A baby in a high chair must not slide forward under the guard. This piece closes the middle of that gap and leaves a leg opening on each side. Sizes are from the top front edge of the seat board, on the chair's centre line.

- Guard bar: from 2 mm in front to 23 mm behind, 151 to 179 mm up; it is hollow and open below, and its 3 mm rear wall hangs down to 129 mm. Top edges have a 5 mm radius.
- Seat board: 21 mm thick, front edges rounded 3 mm above and 2 mm below.
- Under the board, a bolted steel plate, 3 mm thick, has a 40 × 5 mm slot, 42 mm behind the edge. In front of the slot it stands 1.5 mm clear of the board.
- The seat cushion leaves a gap 42 mm wide.
- Load: 150 N forward from the child.
- A child must not be able to undo it.
- Food and wet cloths reach it.
- 5,000 a year.

Polyester webbing stands wet cloths and bends round the seat edge without a hinge. I take a stock width of 38 mm, which passes the 40 mm slot and keeps its woven selvedges. The child pushes across the strap, which pulls it harder than 150 N. If the 112 mm between its seams bow 10 mm forward, the pull is about 150 × 112 / (4 × 10) = 420 N. At 1.2 mm thick that is 420 / (38 × 1.2) = 9.2 MPa, still little for polyester webbing, which at this size breaks at some thousands of newtons.

There is no buckle and no hole, so a child has nothing to open and no edge can fray from a punched hole. Instead, each end is a closed loop. The upper one goes round the guard and is sewn just below it, with 60 mm of overlap. The lower one wraps the seat's front edge, passes through the plate's slot and comes back along itself, so the webbing is double where it rubs on the board. It comes off with the plate's bolt.

The price is that it must be sewn round guard and plate. The webbing is cut hot, which seals the ends.

The part in OpenSCAD (millimetres):

```openscad
/* Crotch strap. X runs across the chair, Y to the rear and Z up from the floor.
   The seat board's top front edge is at Y = -120, Z = 547. */

$fn = 96;

EDGE = 2;
BOARD = 21;
GROOVE_Z = 130;
PITCH = 44;
GROOVES = 10;
BOARD_EDGE = 3;
SEAT_Z = GROOVE_Z + (GROOVES - 1) * PITCH;
SEAT_FRONT = -120;
DRAFT = 1;
GUARD_Z = 658;
GUARD_H = 68;
GUARD_BAR = 28;
GUARD_T = 25;
GUARD_EDGE = 5;
GUARD_FRONT = -122;
WEB = 1.2;
FOLD_R = 2;
CROTCH_W = 38;
// the crotch strap's two loops are bar-tacked here; the thread is left off
LOW_SEAM = [-111, 558];
HIGH_SEAM = 670;
OVERLAP = 60;
ANCHOR_Y = -56;
ANCHOR_SLOT = -22;
ANCHOR_T = 3;
CRANK = 1.5;
LAP = WEB + 0.1;
SLOPE = tan(DRAFT);

function unit(v) = v / norm(v);
function left(v) = [-v.y, v.x];

// An open line in the YZ plane, with a radius at each inner corner, moved to its left by shift.
function fillet_polyline(corners, radii, shift = 0) =
    let (last = len(corners) - 1)
    [
        corners[0] + shift * left(unit(corners[1] - corners[0])),
        for (i = [1 : last - 1])
            let (
                u = unit(corners[i - 1] - corners[i]),
                v = unit(corners[i + 1] - corners[i]),
                half = acos(u * v) / 2,
                turn = sign(left(-u) * v),
                centre = corners[i] + unit(u + v) * radii[i - 1] / sin(half),
                r = radii[i - 1] - turn * shift,
                from = atan2(-u.y, -u.x) - 90 * turn,
                sweep = 180 - 2 * half,
                steps = ceil($fn * sweep / 360)
            )
            for (k = [0 : steps])
                let (a = from + turn * sweep * k / steps)
                centre + r * [cos(a), sin(a)],
        corners[last] + shift * left(unit(corners[last] - corners[last - 1]))
    ];

module band(corners, radii, width) {
    one_side = fillet_polyline(corners, radii, WEB / 2);
    other_side = fillet_polyline(corners, radii, -WEB / 2);
    rotate([90, 0, 90])
        linear_extrude(width, center = true)
            polygon(concat(
                one_side,
                [for (i = [len(other_side) - 1 : -1 : 0]) other_side[i]]
            ));
}

// Round the seat's front edge, through the anchor plate and back; then up, round the guard and down again.
module crotch_strap() {
    h = WEB / 2;
    rise = GUARD_H - GUARD_BAR;
    top = GUARD_Z + GUARD_H + h;
    front = GUARD_FRONT + rise * SLOPE - h;
    rear = GUARD_FRONT + GUARD_T - rise * SLOPE + h;
    y = LOW_SEAM[0];
    z = LOW_SEAM[1];
    edge = SEAT_FRONT - h;
    fold = ANCHOR_Y + ANCHOR_SLOT - CRANK;
    under = SEAT_Z - h;
    tail = [rear + (y + LAP - rear) * OVERLAP / (HIGH_SEAM - z), HIGH_SEAM - OVERLAP];
    corners = [
        [y + 2 * LAP, z],
        [edge, SEAT_Z + BOARD],
        [edge, under],
        [fold, under],
        [fold, SEAT_Z - 2 * CRANK - ANCHOR_T + h],
        [edge - LAP, under - LAP],
        [edge - LAP, SEAT_Z + BOARD + h],
        [y, z],
        [rear - LAP, HIGH_SEAM],
        [front, GUARD_Z + rise - h],
        [front, top],
        [rear, top],
        [rear, HIGH_SEAM],
        tail
    ];
    radii = [
        BOARD_EDGE, EDGE, WEB, WEB, EDGE + LAP, BOARD_EDGE + LAP,
        FOLD_R, FOLD_R, FOLD_R, GUARD_EDGE, GUARD_EDGE, FOLD_R
    ];
    band(corners, [for (r = radii) r + h], CROTCH_W);
}

crotch_strap();
```
